Two rectifier shelves, stacked at 64 mm pitch, go into a cabinet as one unit. This part joins them on the left and stands on a support rail.

Datum: the lower shelf's outer left side, at its front face and 2 mm below its lower edge.

- Each shelf has three M4 threads in its side: 60 and 280 mm back at 9 mm up, and 333 mm back at 50 mm up. The upper set is 64 mm higher.
- The support rail's top is 1.5 mm below the datum. M5 screws come up through it 14 mm inward from the shelf side, 65 and 285 mm back.
- The shelf skirts end 2 mm above the datum; the space inside them is hollow.
- The cabinet post's edge is 12 mm outward. Cover that gap at the front, without touching the post.
- Load: 100 N down from the rectifiers, and up to 100 N rearward as one is plugged in.
- Quantity: 2,000 a year.

One folded sheet can join the shelves, support them and fill the front gap. I choose 1.5 mm DC01, turret punched, folded and powder coated.

The upright web lies flat against both shelves and has six 5 mm holes, which give the M4 screws 0.5 mm a side to line up. At the front, two ears turn outward by 10.8 mm. They cover the gap and stay 1.2 mm off the post.

The foot turns inward, under the shelf, so it takes no width beside it. It is 280 mm long and spreads the load along the rail. Its M5 threads are collars drawn 1.4 mm upward, giving 2.9 mm of thread. Their tops stay 0.6 mm below the shelf's skirts, so this part can be offered up from the side. The foot screws then go in from below, with no nut to hold.

CAD program (FreeCAD, mm):

```python
"""Left cheek."""

import FreeCAD as App
import Part
from FreeCAD import Vector

WIDTH = 600
T_FRAME = 1.5
T_SHELF = 1
POST = 28
OPEN = WIDTH / 2 - POST
COLLAR = 1.4  # height of the tapped collars
PLAIN_W = 2 * (OPEN - 1.2)
SHELF_PITCH = 64
BAY_PITCH = 86.5
SHELF_X = 3 * BAY_PITCH - T_SHELF / 2
SHELF_DEEP = 342
FLOOR_SCREWS, PLATE_SCREWS = [(60, 9), (280, 9)], [(333, 50)]
FOOT_X, FOOT_Y, FOOT_SCREWS = 246, 175, (-110, 110)


def folded_profile(points, centre):
    """Face of a folded sheet: eight corners, with the second and sixth edges bent about centre."""
    edges = []
    for i, start in enumerate(points):
        end = points[(i + 1) % len(points)]
        if i in (1, 5):
            outward = ((start + end) * 0.5 - centre).normalize()
            middle = centre + outward * (start - centre).Length
            edges.append(Part.Arc(start, middle, end).toShape())
        else:
            edges.append(Part.LineSegment(start, end).toShape())
    return Part.Face(Part.Wire(edges))


def make_right_cheek():
    """Ties both shelves, stands on the shelf rail, and closes the gap to the post with two ears."""
    t, ear = T_FRAME, PLAIN_W / 2 - SHELF_X - T_SHELF
    foot = FOOT_X - SHELF_X - T_SHELF

    # web between the ears
    web = Part.makeBox(t, SHELF_DEEP - 6, 2 * SHELF_PITCH - 1.5 - t, Vector(0, 6, t))
    parts = []

    # folded strips with the ears
    for z in (0, SHELF_PITCH):
        corners = [
            (0, SHELF_DEEP),
            (0, 2 * t),
            (2 * t, 0),
            (ear, 0),
            (ear, t),
            (2 * t, t),
            (t, 2 * t),
            (t, SHELF_DEEP),
        ]
        strip = folded_profile(
            [Vector(x, y, z + 1.5) for x, y in corners], Vector(2 * t, 2 * t, z + 1.5)
        )
        parts.append(strip.extrude(Vector(0, 0, SHELF_PITCH - 3)))

    # folded foot
    corners = [
        (foot - 12, -t),
        (-t, -t),
        (t, t),
        (t, 10),
        (0, 10),
        (0, t),
        (-t, 0),
        (foot - 12, 0),
    ]
    flange = folded_profile(
        [Vector(x, FOOT_Y - 140, z) for x, z in corners], Vector(-t, FOOT_Y - 140, t)
    )
    parts.append(flange.extrude(Vector(0, 2 * 140, 0)))

    # screw holes into the shelves
    screws = [(y, z + dz) for y, z in FLOOR_SCREWS + PLATE_SCREWS for dz in (0, SHELF_PITCH)]
    holes = [
        Part.makeCylinder(5 / 2, 4 * t, Vector(-2 * t, y, z), Vector(1, 0, 0)) for y, z in screws
    ]

    # tapped collars, drawn up out of the foot
    for y in FOOT_SCREWS:
        under = Vector(foot, FOOT_Y + y, -t)
        parts.append(Part.makeCylinder((5 + t) / 2, t + COLLAR, under))
        holes.append(Part.makeCylinder(5 / 2, t + COLLAR, under))

    return web.multiFuse(parts).cut(holes).removeSplitter()


result = make_right_cheek().mirror(Vector(0, 0, 0), Vector(1, 0, 0))
Part.show(result)
```
